Two of these lead through the rear wall of a chilled chamber: one drains condensate, the other admits dry nitrogen. Each starts in a PVC boss with a socket 12.1 mm across and 10 mm deep, whose floor is the 118-degree cone of a drill, and must end 65 mm from the rim of that floor, where it takes a push-in fitting with a G1/8 male thread 6 mm long. The drain's socket is tilted 7 degrees to the boss's face. Directly behind the boss the tube passes a 15.5 mm hole in a metal bulkhead, which it shouldn't touch. Pushing in a hose loads it along its axis with about 20 N. Water and gas are without pressure, and the passage should nowhere be narrower than the fitting's 6 mm. With two to a product, 600 are needed a year.

PVC rod can be solvent-cemented into the PVC boss, and carries little heat from the room into the chamber. Turning gives the steps, bore and thread.

The spigot is 12 mm across and 11 mm long, a little longer than the socket is deep. It therefore bottoms on the rim of its end, and in the straight socket the shoulder stays 1 mm clear of the boss's face. At 7 degrees nothing is left of that: the shoulder's edge leans 0.87 mm toward the face, and the socket is 0.1 mm deeper along its axis. There the shoulder may land first, on one edge. This does no harm, as it shifts the tube by no more than the tolerances of the two lengths. The 20 N push goes into the boss, by the socket's floor or the shoulder, as well as the cement.

Behind the shoulder the tube is 14.29 mm across, a stock rod size, which leaves 0.6 mm all round in the bulkhead's hole, and still 0.45 mm when tilted. The bore is 8.8 mm throughout. That is the tapping size for G1/8, so one drill serves both, and it is wider than the fitting. The thread is 8 mm deep for the fitting's 6 mm, with 2.3 mm of wall round it.

The model, in build123d:

```python
"""Port tube."""

from build123d import *

PORT_D = 14.29
PORT_L = 65
PORT_BORE = 8.8
SPIGOT_D = 12
SPIGOT_L = 11
PIPE_D = 9.73
PIPE_DEEP = 8
ON_FLOOR = (Align.CENTER, Align.CENTER, Align.MIN)


def drilled(places, d, depth=None):
    with Locations(*places):
        Hole(d / 2, depth) if depth else Cylinder(d / 2, 40, mode=Mode.SUBTRACT)


with BuildPart() as tube:
    Cylinder(SPIGOT_D / 2, SPIGOT_L, align=ON_FLOOR)
    with Locations((0, 0, SPIGOT_L)):
        Cylinder(PORT_D / 2, PORT_L - SPIGOT_L, align=ON_FLOOR)
    Hole(PORT_BORE / 2)
    drilled([(0, 0, PORT_L)], PIPE_D, PIPE_DEEP)

result = tube.part
```
